- Guides a flat servo lead through the end wall of a plastic case, keeps grit out and spares the solder joints inside from tugs and bending.
- Lead: three 1.1 mm cores side by side, 3.3 mm wide.
- Wall: 1.0 mm thick, with a notch 5 mm wide and 2.8 mm high, open at the bottom. A flat cover closes the notch and is screwed up against it.
- The middle of the lead lies 1.45 mm above the cover.
- Outside, up to 3 mm of length is free beyond the wall.
- Inside, the room is 1.0 mm long, from the wall to the edge of the board, and 6.2 mm wide.
- It is threaded onto the lead before the plug and board are joined to it.
- 20,000 a year.

The cover's closing force can do the gripping, so the grommet needs no clamp. Its neck fills the notch's 5 mm width but is 3.2 mm high, 0.4 mm more than the notch. The lead takes up 1.1 mm of that height. The other 2.1 mm of rubber is squeezed by about a fifth, onto the wall and the cores.

The neck is 1.1 mm long for the 1.0 mm wall. Flanges 0.8 mm thick stand out 0.5 mm from the neck at the sides and top and stop the grommet sliding through. They are flush at the bottom, where the cover closes. A 1.2 mm nose outside softens the lead's bend.

It is moulded in NBR. A drawn blade forms the 3.3 × 1.1 mm slot, which fits the ribbon without play.

The part in CadQuery (millimetres):

```python
"""Grommet. Strain relief along X, between two flanges; the cover squeezes its neck into the notch and onto the lead.

The origin is the middle of the lead at the wall's outer face, with +X outward and the cover 1.45 below.
Z_COVER, Z_BOARD and Z_LEAD are heights above the underside of the case.
"""

import cadquery as cq

Z_COVER = 2.0  # seam of the bottom cover
WALL = 1.0
FIT = 0.05
BOARD_THICK = 0.8
Z_BOARD = 2.1
CORE_D = 1.1
Z_LEAD = Z_BOARD + BOARD_THICK + CORE_D / 2
NECK_WIDE, NECK_HIGH, FLANGE, FLANGE_THICK, NOSE_LONG, SQUEEZE = 5, 2.8, 0.5, 0.8, 1.2, 0.4  # grommet

under = Z_LEAD - Z_COVER
neck = WALL + 2 * FIT

flange = (
    cq.Workplane("XY", origin=(FIT, 0, -under))
    .box(FLANGE_THICK, NECK_WIDE + 2 * FLANGE, NECK_HIGH + SQUEEZE + FLANGE, centered=(False, True, False))
    .edges("|X and >Z")
    .fillet(FLANGE)
)
nose = (
    cq.Workplane("YZ", origin=(FIT + FLANGE_THICK, 0, 0))
    .slot2D(NECK_WIDE - 0.1, NECK_HIGH - 0.1)
    .extrude(NOSE_LONG)
)
lead = cq.Workplane("YZ").slot2D(3 * CORE_D, CORE_D).extrude(NECK_WIDE, both=True)

grommet = (
    cq.Workplane("XY", origin=(FIT - neck, 0, -under))
    .box(neck, NECK_WIDE, NECK_HIGH + SQUEEZE, centered=(False, True, False))
    .union(flange)
    .union(flange.translate((-neck - FLANGE_THICK, 0, 0)))
    .union(nose)
    .cut(lead)
)

result = grommet
```
